Two suspension arms, left and right, rock by 5 degrees each way about one line under a robot's steel pan. Provide the axle, one per robot, 1,000 a year.

Measure from the centre plane, and down from the pan's underside. The pivot line lies 10 mm down. Each arm is 32 mm wide with its middle at 140, and has two plastic bushes of 16 mm bore whose flanges add 1 mm on each face. The pan reaches out to 121 here. M6 screws come down through it, straight above the pivot line, at 97 and 110 on each side and extend 10 mm below it. Each arm is kept on by a 22 mm washer and an M6 screw that reaches 14 mm into the axle's end.

Standing, a laden robot puts at most 345 N upward on each arm, centred at 158; take 860 N for a sill. Floors are mopped, and nobody will grease it.

The axle needs a flat to bolt against the pan and round ends for the bushes. I start from 20 mm square bar, whose upper face lies against the pan's underside with the pivot line 10 mm below, and turn only the ends.

Stainless steel 304 keeps the dry-running journals free of rust above wet floors, without a plating that would wear.

Each journal is 15.96 mm across and 34.4 mm long, from 122.8 to 157.2. Arm and flanges take 34 mm, so 0.4 mm of end play remains when the washer is tight.

The journal's root is the weakest section: 860 x 35.2 = 30 N m, or 76 MPa. The end threads, M6 and 16 mm deep, stop well short of it.

Four M6 cross threads take the pan's screws. They go right through the bar, so only the two end threads are tapped blind.

CAD program (OpenSCAD, mm):

```openscad
// Cross axle. A square bar under the pan, with a journal at each end. Drawn along z, with y vertical. The origin is on the pivot line at the centre plane, 10 mm below the pan's underside.

$fn = 96;
eps = 0.01;

SIDES = [-1, 1];  // right, left
CROSS_BAR = 20;
JOURNAL_D = 16;
END_PLAY = 0.2;
BUSH_T = 1;
ROCKER_Y = 140;
ROCKER_W = 32;
AXLE_SCREWS = [97, 110];

END_TAP = 16;
DRILL_ON = 4;
BAR_EDGE = 0.8;

SHOULDER_Y = ROCKER_Y - ROCKER_W / 2 - BUSH_T - END_PLAY;
CROSS_END = ROCKER_Y + ROCKER_W / 2 + BUSH_T + END_PLAY;
JOURNAL = JOURNAL_D - 0.04;

// A blind hole down from the origin.
module hole(d, depth) {
    translate([0, 0, -depth])
        cylinder(d = d, h = depth + eps);
}

// A blind thread, with its pilot hole running on.
module tapped(d, pilot, depth) {
    hole(d, depth);
    hole(pilot, depth + DRILL_ON);
}

module round_bar(d, length, edge = BAR_EDGE) {
    rotate_extrude()
        polygon([
            [0, 0],
            [d / 2 - edge, 0],
            [d / 2, edge],
            [d / 2, length - edge],
            [d / 2 - edge, length],
            [0, length]
        ]);
}

module axle() {
    difference() {
        union() {
            cube([CROSS_BAR, CROSS_BAR, 2 * SHOULDER_Y], center = true);
            translate([0, 0, -CROSS_END])
                round_bar(JOURNAL, 2 * CROSS_END);
        }

        for (a = [0, 180])
            rotate([a, 0, 0])
                translate([0, 0, CROSS_END])
                    tapped(6, 5, END_TAP);

        for (s = SIDES, y = AXLE_SCREWS)
            translate([0, 0, s * y])
                rotate([90, 0, 0])
                    cylinder(d = 6, h = CROSS_BAR + 2 * eps, center = true);
    }
}

axle();
```
